An underwater rescue robot has an open frame with two upright sides. Each side is a closed loop made of two halves that meet end to end. This part is one half: a base with two legs.

Datum: the middle of the base's axis.
- The legs' axes stand 885 mm apart and end 240 mm from the base's axis.
- Four posts, 14 mm in diameter, are welded to the base at ±88.5 and ±265.5 mm.
- The base may carry a 25 mm tube, notched on, at ±400 mm, and a 30 mm wide plate at ±370 mm; both need a straight seat.
- A leg may carry a 14 mm cross tube at 193 mm or a 50 mm wide plate at 202 mm from the base's axis.
- On stony ground 400 N can press on the base midway between two posts.
- It works in lake water and must flood when it dives.
- Eight are needed a year.

The half loop is one piece of 316 tube with two bends, so only the leg ends need a butt weld. 316 stands lake water without paint and welds well.

I take 14 x 1.5 mm tube, the posts' diameter, which gives simple equal-size joints. With 400 N in the middle of a 177 mm bay, taken as simply supported, the moment is 400 x 177 / 4 = 17,700 N mm. The section modulus is 167 mm³, so the stress is 106 MPa, about half of the yield strength.

The bend radius is 28 mm, twice the diameter. The straight then runs to 442.5 - 28 = 414.5 mm, just past the edge of the 25 mm tube's seat at 412.5 mm. The legs keep 212 mm of straight, enough for the cross tube.

Two 3 mm holes across the base, at ±330 mm, let the tube flood. They lie at mid-height, so some water stays in until the frame is tilted.

The part in CadQuery (millimetres):

```python
"""Side hoop."""

import cadquery as cq

TUBE_D = 14
TUBE_WALL = 1.5
LOW_Z = 7
TOP_Z = 487
HOOP_R = 28
BAY = 177  # from post to post
END_Y = 2.5 * BAY
DRAIN_D = 3
HOOP_DRAIN_X = 330

leg = (TOP_Z - LOW_Z) / 2
path = (
    cq.Workplane("XY")
    .moveTo(-END_Y, leg)
    .lineTo(-END_Y, HOOP_R)
    .tangentArcPoint((HOOP_R, -HOOP_R), relative=True)
    .lineTo(END_Y - HOOP_R, 0)
    .tangentArcPoint((HOOP_R, HOOP_R), relative=True)
    .lineTo(END_Y, leg)
)
drains = (
    cq.Workplane("XY", origin=(0, 0, TUBE_D))
    .pushPoints([(s * HOOP_DRAIN_X, 0) for s in (-1, 1)])
    .circle(DRAIN_D / 2)
    .extrude(-2 * TUBE_D)
)
hoop = (
    cq.Workplane("XZ", origin=(-END_Y, leg, 0))
    .circle(TUBE_D / 2)
    .circle(TUBE_D / 2 - TUBE_WALL)
    .sweep(path)
    .cut(drains)
)

result = hoop
```
